Each of the two cleaning rollers in a floor-washing robot is driven from one end by a short shaft, which is the part wanted here. Positions are in mm along the axis from the inner bearing's roller-side face; plus is away from the roller.
- Two 608 bearings (bore 8) fill 0 to 14.
- A 12 × 22 × 5 shaft seal runs from −5 to 0.
- A spacer fills 14 to 18. A belt pulley, bore 8, fills 18 to 34, with an M4 set screw at 21.5.
- The roller's end plug begins at −7. Its socket is 16 deep; at the mouth it is 10.35 across, with two flats 7.35 apart, and at the bottom both sizes are 0.3 less. The roller is pulled off by hand.
- Torque is 0.7 N m, at most 1.4. The belt pulls with up to 150 N at 29.5.
- Speed 540 rpm, in dirty water with detergent.
- 6,000 a year.

Water and detergent reach the roller end, so the shaft is stainless 303, which also turns well.

The bearings set the basic diameter. The seat is 8.005 mm over both of them, for a light press. Beyond it the shaft drops to 7.98 mm, so spacer and pulley slip on. A 12 mm collar does two jobs: its face locates the inner bearing, and the seal's lip runs on it. Seat and collar are turned in one chucking, so they run true to each other. The collar's edge at the bearing goes first through the seal, since the shaft can only be pushed in from the roller's side: a sharp edge would cut the lip or fold it back. So this edge has a smooth lead-in, from 10 mm up to 12 over 2 mm of length, and is polished where it meets the full diameter. That still leaves the bearing a 10 mm face, and the lip, which faces the water, runs on the full 12 mm between −5 and −2.

Toward the roller, a 10 mm end with flats 7 mm apart drives the plug. It is 14 mm long, its tip is chamfered 1 mm, and it has 0.35 mm of play at the socket's mouth and still 0.08 mm at its tip, so the roller slides on by hand. A flat under the pulley takes the set screw.

The belt's 150 N acts 19 mm outside the middle of the outer bearing: 2.85 N m on a section modulus of 50 mm³ gives 57 MPa.

The model, in FreeCAD:

```python
"""Spindle. z points away from the roller; the brief's zero, the inner bearing's roller-side face, lies at z = -11."""

import FreeCAD as App
import Part
from FreeCAD import Vector

LEAD_IN = 0.5
PLATE_T = 3
BEARING_BORE = 8
BEARING_W = 7
SPINDLE_SEAT_D = BEARING_BORE + 0.005
SPINDLE_END_D = BEARING_BORE - 0.02
COLLAR_D, DOG_D, DOG_FLATS, DOG_L, COLLAR_L = 12, 10, 7, 14, 7
COLLAR_FACE_D, SEAL_LEAD_L = 10, 2  # the collar's lead-in, polished, which opens the seal's lip
PULLEY_GAP, PULLEY_TOP, SPINDLE_FLAT = 7, 23, 3.5


def slab(x0, x1, y0, y1, z0, z1):
    return Part.makeBox(x1 - x0, y1 - y0, z1 - z0, Vector(x0, y0, z0))


def turned(*corners):
    """A solid of revolution about z, through corners (radius, z)."""
    points = [Vector(u, 0, v) for u, v in corners]
    face = Part.Face(Part.makePolygon(points + points[:1]))
    return face.revolve(Vector(0, 0, 0), Vector(0, 0, 1), 360)


SHOULDER_Z = PLATE_T - 2 * BEARING_W  # where the spindle's collar meets the inner bearing
PLUG_Z = SHOULDER_Z - COLLAR_L

seat, r, end = SPINDLE_SEAT_D / 2, SPINDLE_END_D / 2, PLUG_Z - DOG_L
spindle = turned((0, end), (DOG_D / 2 - 1, end), (DOG_D / 2, end + 1), (DOG_D / 2, PLUG_Z), (COLLAR_D / 2, PLUG_Z), (COLLAR_D / 2, SHOULDER_Z - SEAL_LEAD_L), (COLLAR_FACE_D / 2, SHOULDER_Z),
                 (seat, SHOULDER_Z), (seat, PLATE_T), (r, PLATE_T + 1), (r, PULLEY_TOP - LEAD_IN), (r - LEAD_IN, PULLEY_TOP), (0, PULLEY_TOP))
spindle = spindle.cut([slab(DOG_FLATS / 2, DOG_D, -DOG_D, DOG_D, end, PLUG_Z),
                       slab(-DOG_D, -DOG_FLATS / 2, -DOG_D, DOG_D, end, PLUG_Z)])
spindle = spindle.cut(slab(SPINDLE_FLAT, DOG_D, -DOG_D, DOG_D, PULLEY_GAP, PULLEY_TOP))  # for the pulley's set screw

result = spindle.removeSplitter()
Part.show(result)
```
